- Keeps an open-frame mains supply insulated from the steel floor below it, and makes cooling air go through the supply, not round it.
- Datum: centre of the supply's board, on the floor; x toward the air intake, y toward the logic board; mm.
- Supply: 200 × 101.6, underside 5 above the floor, on 4.2 mm posts at (±95, ±45.8).
- Intake wall at x 162.85; the floor is flat up to x 161.85. Air leaves toward −x.
- Logic board's edge at y 57.
- Ceiling at 40.9.
- Rear wall at y −68.5, with a flange that overhangs to y −59.5 at a height of 38. The piece must go in beneath it, over the posts.
- Supply leads cross toward the logic board between x −46 and −27, at heights of 30.8 to 37.2.
- Air up to 60 °C; flame-retardant material needed. 20,000 a year.

Insulation and air guide can be one sheet: 0.5 mm flame-retardant polycarbonate film with an adhesive back. It is cut on a steel-rule die and folded warm to a 1 mm inside radius.

- **Base.** It reaches at least 2.5 mm past the supply's board on every side. Its 5 mm holes clear the posts by 0.4 mm.
- **Long wall.** It stands between supply and logic board, 40.5 mm high, which leaves 0.4 mm under the ceiling. It runs on past the supply to x 161.5, just short of the floor's bend, so the intake air cannot spread sideways first.
- **Notch.** An opening 26 mm wide and 11 mm deep in the wall's top passes the leads.
- **Rear flap.** It closes most of the gap between supply and rear wall. It is 32 mm high: lifted 5.5 mm to clear the posts, it still passes under the flange at 38 mm.

CAD program (CadQuery, mm):

```python
"""Duct. Insulates the supply from the floor, and leads the air of two intakes through it"""

import cadquery as cq

W = 440
COVER_T, TRAY_T = 0.8, 1.0  # each is also the inside radius of its bends
DIMPLE_H = 0.35
TRAY_X = W / 2 - COVER_T - DIMPLE_H  # outer face of the tray's sides
FLOOR_X = TRAY_X - 2 * TRAY_T
SUPPLY_AT, SUPPLY_SIZE, FILM = (55, -54), (200, 101.6), 0.5
INSULATOR, INSULATOR_HOLE = (SUPPLY_SIZE[0] + 8, SUPPLY_SIZE[1] + 8, 3), 5
SUPPLY_HOLES = [(x, y) for x in (-95, 95) for y in (-45.8, 45.8)]
DUCT_R, DUCT_H, DUCT_FOOT = 1, 40.5, 15  # the lower insulator folds up into a wall that reaches the intake
DUCT_END = FLOOR_X - SUPPLY_AT[0] - 0.35
DUCT_FLAP, DUCT_NOTCH = (12, 32), (-38, 26, 11)  # shuts the way behind the supply: width, height; passes the leads: x, width, depth

t, fold, x, y = FILM, DUCT_R + FILM, INSULATOR[0] / 2, INSULATOR[1] / 2


def folded(plane, foot, wall, height):
    """Section of a sheet that runs from the foot's end to the wall's outer face, and folds up there."""
    side = 1 if wall > foot else -1
    return (
        plane.moveTo(foot, 0)
        .lineTo(wall - side * fold, 0)
        .tangentArcPoint((wall, fold), relative=False)
        .lineTo(wall, height)
        .lineTo(wall - side * t, height)
        .lineTo(wall - side * t, fold)
        .tangentArcPoint((wall - side * fold, t), relative=False)
        .lineTo(foot, t)
        .close()
    )


floor = (
    cq.Workplane("XY")
    .polyline([(fold - x, -y), (x, -y), (x, y - DUCT_FOOT), (fold - x, y - DUCT_FOOT)])
    .close()
    .extrude(t)
)
wall = folded(
    cq.Workplane("YZ").workplane(offset=fold - x), y - DUCT_FOOT, y, DUCT_H
).extrude(DUCT_END + x - fold)
flap = folded(
    cq.Workplane("XZ").workplane(offset=y), DUCT_FOOT - x, -x, DUCT_FLAP[1]
).extrude(DUCT_FLAP[0])
notch = cq.Workplane("XY").box(DUCT_NOTCH[1], 2 * t, DUCT_NOTCH[2]).translate(
    (DUCT_NOTCH[0], y, DUCT_H - DUCT_NOTCH[2] / 2)
)
holes = cq.Workplane("XY").pushPoints(SUPPLY_HOLES).circle(INSULATOR_HOLE / 2).extrude(t, both=True)

result = floor.union(wall).union(flap).cut(notch).cut(holes)
```
